Each drive unit of a small robot plugs into the main circuit board through one socket carrying two motor wires, at up to 1 A, and three encoder wires. The socket hangs under the 1.6 mm board on five 1.0 mm holes at 2.5 mm pitch. It comes down through a window in a steel plate that allows 20 mm along the row and 7 mm across it. The plate's underside is 6.5 mm below the board, and the plug must be easy to grip there. The plug, a five-way JST XH, has two keys on one long side, 1 mm wide, in line with the first and last contacts. Students must not be able to plug it in backwards. The robots need 600 sockets a year.

A live motor wire on an encoder pin would destroy the sensor, so the socket is a shrouded box that takes the plug one way round only.

The box is moulded in nylon, 15 × 5.8 mm, which leaves room in the window on every side. It is 7 mm tall and so ends 0.5 mm beyond the plate, where fingers reach the plug. The walls are 0.8 mm and the floor 1.5 mm, thick enough to hold the pins upright.

Two keyways, each 1.4 mm wide, open one long wall at the first and last pins. They take the plug's 1 mm keys; turned round, the keys meet a closed wall.

The five pins are 0.64 mm square and stop 1 mm below the rim, protected from bending. Their tails are 3 mm long, so 1.4 mm stands out of the board for solder.

The part in build123d (millimetres):

```python
"""Five-way socket, drawn mouth up: z = 0 is its seat on the board's underside, and +z points down in the robot."""

from build123d import *

UP = (Align.CENTER, Align.CENTER, Align.MIN)


def grid(columns, rows, dx, dy):
    return [((i - (columns - 1) / 2) * dx, (k - (rows - 1) / 2) * dy) for i in range(columns) for k in range(rows)]


XH_PITCH = 2.5  # JST XH
PIN = 0.64
PIN_TAIL = 3.0
DRIVE_WAYS = 5
XH_W = 5.8
XH_H = 7
XH_FLOOR = 1.5
XH_WALL = 0.8


def xh_pins(ways):
    return grid(ways, 1, XH_PITCH, 0)


ways = DRIVE_WAYS

length = (ways + 1) * XH_PITCH
with BuildPart() as socket:
    Box(length, XH_W, XH_H, align=UP)
    with Locations((0, 0, XH_FLOOR)):
        Box(length - 2 * XH_WALL, XH_W - 2 * XH_WALL, XH_H, align=UP, mode=Mode.SUBTRACT)
        with Locations((0, XH_W / 2, 1)), GridLocations((ways - 1) * XH_PITCH, 0, 2, 1):
            Box(1.4, 2 * XH_WALL + 0.2, XH_H, align=UP, mode=Mode.SUBTRACT)  # keyways
    with Locations((0, 0, -PIN_TAIL)), Locations(*xh_pins(ways)):
        Box(PIN, PIN, PIN_TAIL + XH_H - 1, align=UP)

result = socket.part
```
